- Upper of two stacked pistons that open a spring-shut valve by air. 25 g at most.
- Datum: floor of the 32 mm cup in which it slides. Stroke 0.5 mm.
- Below: the lower piston's 7.9 rod pushes it up, its end at 7 when shut. Air at up to 6.2 bar fills the space under the piston.
- Above: the cap's underside is at 12. A plastic guide, 8 inside, ends at 15.5; an 8.2 seal bore follows, parallel from 16.3 to 20.5.
- The stop, a 6 mm ring, ends at 20. It takes 490 N.
- Pilot air from the cap's centre must reach the lower rod's 3 mm bore.
- Spring: 21 outside, 14.6 inside, 22 long when fitted, upper end at 27; 386 N shut, 409 N open.
- An optional M4 sensor, 13.5 off the axis, needs a metal face within 2 mm of the cap.
- O-rings of 1.5 cord, 120 °C. 800 a year.

Spring, sensor and air all need room in the same few millimetres, so the piston is a thick disc with a deep groove. The spring's lower end has to be at 27 − 22 = 5, and the groove's floor is there, 4 mm above the piston's underside. The rim round it rises to 9.5 thick and faces the sensor at 1.5 mm shut and 1.0 open. It is 5 mm wide, enough for an M4 sensor.

The piston is turned from 6061-T6 and anodised: 6 cm³, 16 g, where steel would be 48 g. At 31.7 in the 32 bore and 7.9 in the 8.2 bore, it leaves contact to the O-rings and the guide.

The lower rod enters a socket 8 across and 6 deep, which keeps the two in line. A 3 mm bore carries the air through.

The rod ends at 19.5, which gives the 0.5 stroke. Its weakest section is under the top O-ring, 5.56 outside and 3 inside: 490 N / 17 mm² = 28 MPa.

The part in FreeCAD (millimetres):

```python
"""Upper piston. The spring stands in its groove; the rim round that is the target of the optional position sensor.

z = 0 is the piston's underside, 1 above the cup's floor when the valve is shut.
"""

import FreeCAD as App
import Part
from FreeCAD import Vector

BREAK = 0.3
PLAY = 0.1
CLEAR = 0.3
LIP_Z = 25
FOIL = 0.12
PLIES = 2
STROKE = 0.5
BONNET_T = 4.5
BONNET_NUT_HEX = 6
BONNET_NUT_SHANK = 7.2
COUPLING_H = 27.5
CYLINDER_H = 37
PISTON_BORE = 32
SHOULDER_Z = 10
CAP_SHANK = 11
PISTON_T, UPPER_T, DIVIDER_T, AIR_GAP, ROD_D, ROD_SUNK = 4, 9.5, 4, 1, 8, 6
AIR_D = 3
CAP_BORE_L = 8.5
GROOVE_W = 2
GROOVE_DEEP = 1.32
ADJUSTER_OUT = 0.5
SPRING_GROOVE = (13.3, 21.8)
PISTON_D, ROD_BORE = PISTON_BORE - CLEAR, ROD_D - PLAY + CLEAR      # only the guides and O-rings touch the pistons
BONNET_Z = LIP_Z + PLIES * FOIL
BONNET_NUT_Z = BONNET_Z + BONNET_T
COUPLING_Z = BONNET_NUT_Z + BONNET_NUT_SHANK + BONNET_NUT_HEX
CYLINDER_Z = COUPLING_Z + COUPLING_H
DIVIDER_Z = CYLINDER_Z + SHOULDER_Z
UPPER_Z = DIVIDER_Z + DIVIDER_T + AIR_GAP
CAP_Z = CYLINDER_Z + CYLINDER_H
ADJUSTER_Z = CAP_Z - CAP_SHANK + CAP_BORE_L - ADJUSTER_OUT
UPPER_H = ADJUSTER_Z - STROKE - UPPER_Z
UPPER_GROOVE = UPPER_H - GROOVE_W


def rod(d, z0, z1):
    return Part.makeCylinder(d / 2, z1 - z0, Vector(0, 0, z0))


def groove(inner, outer, z0, z1):
    return rod(outer, z0, z1).cut(rod(inner, z0, z1))


def rims(piece, *places):
    """The circular edges at each (diameter, z)."""
    return [e for e in piece.Edges if isinstance(e.Curve, Part.Circle)
            and any(abs(2 * e.Curve.Radius - d) + abs(e.Curve.Center.z - z) < 0.001 for d, z in places)]


def ring_groove(bore_d, z):
    return groove(bore_d - 2 * GROOVE_DEEP, bore_d, z - GROOVE_W / 2, z + GROOVE_W / 2)


piston = rod(PISTON_D, 0, UPPER_T).fuse(rod(ROD_D - PLAY, UPPER_T, UPPER_H))
piston = piston.cut(groove(*SPRING_GROOVE, PISTON_T, UPPER_T))
piston = piston.cut(rod(ROD_D, 0, ROD_SUNK))
piston = piston.cut(rod(AIR_D, 0, UPPER_H)).removeSplitter()
piston = piston.makeChamfer(BREAK, rims(piston, (PISTON_D, 0), (PISTON_D, UPPER_T), (ROD_D - PLAY, UPPER_H), (ROD_D, 0)))
piston = piston.cut(ring_groove(PISTON_BORE, PISTON_T / 2))
piston = piston.cut(ring_groove(ROD_BORE, UPPER_GROOVE))

result = piston.removeSplitter()
Part.show(result)
```
